As a truck's forks go down, their heel sinks to 195 mm below a fixed shelf, and a gap over the lift linkage would open to hands. This guard rides on the heel and keeps the gap closed.

Datum: top of the heel, forks down, and the upright plane of the heel plate's rear face.
- Shelf: its edge lies 55 mm from that plane, between 195 and 210 mm above the heel. It is 728 mm wide.
- The heel rises 200 mm on an arc of 228 mm radius, from 26° below level to 26° above. At mid-lift it stands 23 mm further from the shelf.
- The gap to the shelf should stay under 10 mm throughout, without contact.
- Fixed screens stand 369 mm to each side of the middle.
- The heel's top is 50 mm deep and has M6 threads 17 mm from the plane, at the middle and 310 mm to each side.
- Load: a hand leaning on it.

Make 150 a year.

A flat guard would open a gap of more than 20 mm at mid-lift, because the heel swings away on its arc. So the guard follows the arc with three flat facets, bent from one sheet. The middle facet stands about 25 mm nearer the shelf than the top and bottom edges. The gap then stays between 4 and 8 mm.

It rises 206 mm above the heel. With the forks down, its upper edge is still behind the shelf's edge; at full lift, the shelf is level with its foot.

The sheet is 3 mm S235, laser-cut and bent. The bends stiffen it against a hand. It is 728 mm wide, like the shelf, which leaves 5 mm to each screen.

A foot of about 46 mm lies on the heel, with three 6.6 mm holes for M6 screws. It comes off for access to the linkage.

The model, in CadQuery:

```python
"""Heel guard, placed as in the truck with the forks down: the heel's top is z = 650 and the heel plate's rear face y = 865.
The shelf lies toward -y, and x = 0 is the middle."""

import math
import cadquery as cq

SHELF_Z, SHELF_T, SHELF_END, SHELF_HALF = 845, 15, 810, 364  # the shelf's underside, thickness, edge and half width
HEEL_Y = 865
HEEL_TOP = 650
HEEL_GUARD_T, HEEL_GUARD_GAP, HEEL_GUARD_SCREWS = 3, 4, [(x, 848) for x in (-310, 0, 310)]
LEVER_FOOT = (617, 290)
LEVER_HEAD = (822, 190)
CLEAR = {3: 3.4, 4: 4.5, 5: 5.5, 6: 6.6, 8: 9, 10: 11, 12: 13.5, 16: 17.5}
EDGE_BREAK = 0.3  # the chamfer on cut edges that a hand meets


def folded(points, t, r, half):
    """A sheet of thickness t that lies to the left of the (y, z) points, with left bends of the inside radius r."""
    near = [cq.Vector(*p) for p in points]
    ways = [(b - a).normalized() for a, b in zip(near, near[1:])]
    far = [
        p + cq.Vector(-u.y - v.y, u.x + v.x) * (t / (1 + u.dot(v)))
        for p, u, v in zip(near, [ways[0], *ways], [*ways, ways[-1]])
    ]
    sheet = (
        cq.Workplane("YZ", origin=(-half, 0, 0))
        .polyline([(p.x, p.y) for p in [*near, *reversed(far)]])
        .close()
        .extrude(2 * half)
    )
    for side, radius in ((near, r + t), (far, r)):
        for p in side[1:-1]:
            sheet = sheet.edges(cq.selectors.NearestToPointSelector((0, p.x, p.y))).fillet(radius)
    return sheet


def heel_guard_blank():
    """It closes the linkage's room above the heel. Its facets follow the lift's arc, 4 to 8 mm behind the shelf's edge"""
    swing, reach, rise = math.dist(LEVER_FOOT, LEVER_HEAD), LEVER_HEAD[0] - LEVER_FOOT[0], LEVER_FOOT[1] - LEVER_HEAD[1]
    middle = SHELF_Z + SHELF_T / 2 - rise
    behind = lambda z: (SHELF_END + HEEL_GUARD_GAP + reach - math.sqrt(swing**2 - (abs(z - middle) + SHELF_T / 2)**2), z)
    line = [*map(behind, (SHELF_Z + SHELF_T - 4, middle + rise / 3, middle - rise / 3, HEEL_TOP)), (HEEL_Y, HEEL_TOP)]
    screws = (
        cq.Workplane("XY", origin=(0, 0, HEEL_TOP))
        .pushPoints(HEEL_GUARD_SCREWS)
        .circle(CLEAR[6] / 2)
        .extrude(HEEL_GUARD_T)
    )
    return folded(line, HEEL_GUARD_T, HEEL_GUARD_T, SHELF_HALF).cut(screws)


blank = heel_guard_blank()
t = HEEL_GUARD_T

# the rims of the sheet's cut faces, without the short edges through its thickness
result = (
    blank.faces("|X or >Y or >Z")
    .edges()
    .filter(lambda edge: abs(edge.Length() - t) > 0.01)
    .chamfer(EDGE_BREAK)
)
```
